Design the mounting that carries one end of a 5 mm drive shaft in a model helicopter. Measure along the shaft from the point where it crosses the rotor mast's axis.

A bevel gear is fixed on the shaft's end. Its teeth push sideways with up to 81 N at 10 mm, and the gear must stay square to mesh well. The gear's sleeve ends at 27.85 mm and bears on the inner ring of whatever bearing comes next. The stock ball bearing is 5 × 10 × 4 mm, with an inner ring 6.9 mm across.

Two frame plates stand 19 mm apart, one on each side of the shaft. M2.5 bolts cross between them at 32 mm, 7.75 mm above and below the shaft's axis. Speed is 2,710 rpm. Quantity: 120 a year.

One 4 mm wide bearing would let the overhung gear tilt, so the block holds two, with centres 20 mm apart at 30 and 50 mm. At peak the near one carries 81 × 40/20 = 162 N and the far one 81 N.

The body is 22 × 19 × 8 mm and fills the gap between the plates, with 2.7 mm cross holes for the bolts. Only a round nose, 14 mm across, runs on to a total depth of 24 mm. That saves weight and still leaves 2 mm of wall round the far bearing.

I mill it from acetal, which needs no mould and takes a press fit easily. Both seats are bored 0.05 mm under the bearing's size. Between them an 8.5 mm bore leaves shoulders that touch the outer rings only, so the shaft and inner rings turn free.

CAD program (CadQuery, mm):

```python
"""Shaft block. The origin is on the shaft's axis, in the face toward the gear, 28 mm from the mast's axis; z points to the mast and x up."""

import cadquery as cq

LEAD_IN = 0.3
M25_CLEAR = 2.7
GAP = 19
BLOCK_T = 8
SHAFT_BLOCK_L = 22
BLOCK_R = 1
SHAFT_BOLT_Z = 7.75
SHAFT_NOSE_D, SHAFT_BLOCK_DEPTH = 14, 24  # the nose of a shaft block holds a second bearing, which keeps the overhung gear square
SEAT_PRESS = 0.05
SEAT_SHOULDER = 0.75
SHAFT_BEARING = (5, 10, 4, 6.9)

length = SHAFT_BLOCK_L
bolt = SHAFT_BOLT_Z
bearing = SHAFT_BEARING
depth = SHAFT_BLOCK_DEPTH

_, outside, width, _ = bearing
seat_r = (outside - SEAT_PRESS) / 2
bore_r = outside / 2 - SEAT_SHOULDER

nose = cq.Workplane("XY").circle(SHAFT_NOSE_D / 2).extrude(-depth)

# a bearing seat with a chamfered mouth at each end, and a plain bore between them
bores = (
    cq.Workplane("XZ")
    .polyline(
        [
            (0, 0),
            (seat_r + LEAD_IN, 0),
            (seat_r, -LEAD_IN),
            (seat_r, -width),
            (bore_r, -width),
            (bore_r, width - depth),
            (seat_r, width - depth),
            (seat_r, LEAD_IN - depth),
            (seat_r + LEAD_IN, -depth),
            (0, -depth),
        ]
    )
    .close()
    .revolve(360, (0, 0), (0, 1))
)

bolt_holes = (
    cq.Workplane("XZ", origin=(0, 0, -BLOCK_T / 2))
    .pushPoints([(s * bolt, 0) for s in (-1, 1)])
    .circle(M25_CLEAR / 2)
    .extrude(GAP, both=True)
)

result = (
    cq.Workplane("XY")
    .rect(length, GAP)
    .extrude(-BLOCK_T)
    .edges("|Z")
    .fillet(BLOCK_R)
    .union(nose)
    .cut(bores)
    .cut(bolt_holes)
)
```
